Design the mount for a 400 W servo motor that drives a robot's elbow by belt. The elbow axis lies 190 mm above the motor's; tightening the belt takes 4 mm of travel along that line.

Measure from the motor's axis. The motor is 60 mm square, with a pilot 50 mm across and 3 mm high, and 7 mm ears with M5 clearance holes on a 70 mm circle. It hangs through a window in the arm. Round the window stand four cast pads, 12 mm across, level with the motor's flange and with M5 threads 24 mm to each side and 39 mm above and below.

The pulley's hub begins 12.5 mm ahead of the flange. The pod's wall ends in an arc of 48.5 mm radius, centred 12 mm below the axis; on the centre line a lug begins 53 mm below. At the elbow's peak the belt pulls with 155 N. We build 800 arms a year.

A flat plate does this job: the motor screws to its back, and its slots slide over the pads. Laser-cut aluminium, 7.94 mm thick, gives M5 threads 7 mm of engagement with an M5 × 14 through the motor's ear. It stays 4.5 mm behind the pulley's hub and leads motor heat into the casting.

The outline is 64 × 98 mm. The four slots are 5.8 mm wide and let the motor move 2 mm either way from the middle. About 5 mm of metal remains round each.

The corners have an 8 mm radius for a reason. With the motor at its lowest, a square corner would lie 50.4 mm from the centre of the pod's arc and hit the 48.5 mm wall. The rounded one reaches 47.2 mm.

A 50.2 mm hole centres the motor's pilot. Outline, slots and this hole come off the laser; only the four motor threads are drilled and tapped afterwards.

The model, in CadQuery:

```python
"""J3 motor plate."""

import cadquery as cq

PLATE = 7.94
J3_PLATE_SIZE = (64, 98)
J3_PLATE_SCREWS = (48, 78)
SLOT_PLAY = 4
SLOT_WIDE = {4: 4.5, 5: 5.8}

pilot = 50
pcd = 70
thick = PLATE
screw = 5
way = 90

plate = (
    cq.Workplane("XY")
    .box(*J3_PLATE_SIZE, thick, centered=(True, True, False))
    .edges("|Z")
    .fillet(8)
    .faces(">Z")
    .workplane()
    .hole(pilot + 0.2)
    .faces(">Z")
    .workplane()
    .rarray(*J3_PLATE_SCREWS, 2, 2)
    .slot2D(SLOT_PLAY + SLOT_WIDE[screw], SLOT_WIDE[screw], way)
    .cutThruAll()
    .faces(">Z")
    .workplane()
    .polarArray(pcd / 2, 45, 360, 4)
    .hole(screw)
)

result = plate
```
